- It rolls 74 mm to carry a valve's gate across the bore, and presses it onto its seat.
- Datum: the carriage's centre, on the case's middle plane; x toward the drive.
- Case: inner faces at z = ±9.65 and y = ±41.7 mm. Body from x = -36 to +36 mm at most.
- Gate: rests against the carriage at z = -3.35 mm. It hangs on links that reach y = ±20 mm, from two 3.95 mm pins along y at x = -10.7 and 13.3, z = 5.8 mm.
- Wheels: four bearings 5 x 19 x 6 mm, pressing on the upper face. Side rollers: four, 4 x 13 x 5 mm.
- Drive link: 3 mm thick on z = 0, 9 mm wide, on a pin at (25, 0) with a 4.5 mm end, 7 mm long, to press into the carriage. It swings from 27° toward +y to 59° toward -y.
- Load: 325 N per wheel and per gate link.
- Ultra-high vacuum, dry, 200 °C.
- 500 a year.

One milled block of 304 keeps wheels, rollers and pins true to each other. It is 66 x 67.6 mm and fills the height from the gate's back to 0.5 mm under the upper face, 12.5 mm.

A 42 x 40.4 mm window takes the gate's links with 0.2 mm a side. The pins' holes lie in its walls, so they are loaded close to their support. Ears 78 mm wide are stepped down to 5 mm thick and carry the side rollers. The steps also free the pins' ends.

A bay in the underside gives the drive link room to swing. Its 7.4 mm roof holds the link's pin.

The wheels' axles sit at z = 0.15 mm, so that 19 mm wheels touch only the upper face. That leaves 1 mm of metal under each 5 mm axle seat, the part's weak spot. The seats are 12.5 mm deep, and cross holes at their ends let trapped gas out. Inside corners of 3.2 mm suit the cutter.

CAD program (OpenSCAD, mm):

```openscad
// Carriage.

$fn = 96;

EPS = 0.01;
EDGE = 0.5;
SNUG = 0.01;
CORNERS = [for (i = [-1, 1], j = [-1, 1]) [i, j]];
SHEET = 3;
ROOM_H = 19.3;
PIN = 4;
SIDE_GAP = 0.2;
GATE_T = 4.5;
GATE_PIN_H = 8.2;
SWING_L = 7.3;
SWING_X = 12;
LIFT = 1.8;
SWING_SHUT = 4;
GATE_Z = -ROOM_H / 2;
GATE_PIN_Z = GATE_Z + GATE_PIN_H;
LEAN = SWING_L * sin(SWING_SHUT);
SWING_Z = GATE_PIN_Z + SWING_L * cos(SWING_SHUT);
CAR_X = -0.8;
CAR_Z = GATE_Z + GATE_T + LIFT;
CAR_L = 66;
CAR_W = 67.6;
CAR_T = 12.5;
CORNER_R = 3.2;
EAR_L = 32;
EAR_W = 78;
EAR_Z = 1.7;
STEP_L = 41;
STEP_Y = 26;
WINDOW_L = 42;
WINDOW_W = 40.4;
WINDOW_X = -1.5;
CAR_TOP = CAR_Z + CAR_T;
WHEEL_BORE = 5;
WHEEL_D = 19;
WHEEL_X = 28;
AXLE_SEAT = 12.5;
ROLLER_BORE = 4;
ROLLER_X = 11.5;
ROLLER_Y = 35;
HITCH_X = 25;
HITCH_D = 4.5;
WHEEL_Z = (ROOM_H - WHEEL_D) / 2;
BAY_ROOF = SHEET / 2 + SIDE_GAP;
SWING_HOLES = [for (i = [-1, 1]) LEAN - CAR_X + i * SWING_X];
AXLE_VENT_D = WHEEL_BORE + EDGE;

module rounded(length, width, r, x = 0, y = 0) {
    translate([x, y])
        offset(r = r) offset(delta = -r)
            square([length, width], center = true);
}

module car_outline() {
    offset(r = -CORNER_R) offset(delta = CORNER_R) {
        rounded(CAR_L, CAR_W, EDGE);
        rounded(EAR_L, EAR_W, 1.5);
    }
}

module slab(low, high) {
    translate([0, 0, low])
        linear_extrude(height = high - low)
            children();
}

module hole(d, x, y) {
    translate([x, y, CAR_Z - EPS])
        cylinder(h = CAR_T + 2 * EPS, d = d);
}

difference() {
    slab(CAR_Z, CAR_TOP) car_outline();

    slab(CAR_Z - EPS, CAR_TOP + EPS)
        rounded(WINDOW_L, WINDOW_W, CORNER_R, WINDOW_X);

    // under the carriage, where the drive link swings
    slab(CAR_Z - EPS, BAY_ROOF)
        rounded(24, 37, CORNER_R, 29, -6);

    for (j = [-1, 1])
        slab(EAR_Z, CAR_TOP + EPS)
            rounded(STEP_L, 18, CORNER_R, 0, j * (STEP_Y + 9));

    hole(HITCH_D - 2 * SNUG, HITCH_X, 0);

    for (c = CORNERS)
        hole(ROLLER_BORE - 2 * SNUG, c[0] * ROLLER_X, c[1] * ROLLER_Y);

    for (x = SWING_HOLES)
        translate([x, 0, SWING_Z])
            rotate([90, 0, 0])
                cylinder(h = EAR_W + 2 * EPS, d = PIN, center = true);

    for (c = CORNERS) {
        translate([c[0] * WHEEL_X, c[1] * (CAR_W / 2 - AXLE_SEAT), WHEEL_Z])
            rotate([-90 * c[1], 0, 0])
                cylinder(h = AXLE_SEAT + EPS, r = WHEEL_BORE / 2 - SNUG);
        hole(AXLE_VENT_D, c[0] * WHEEL_X, c[1] * (CAR_W / 2 - AXLE_SEAT));
    }
}
```
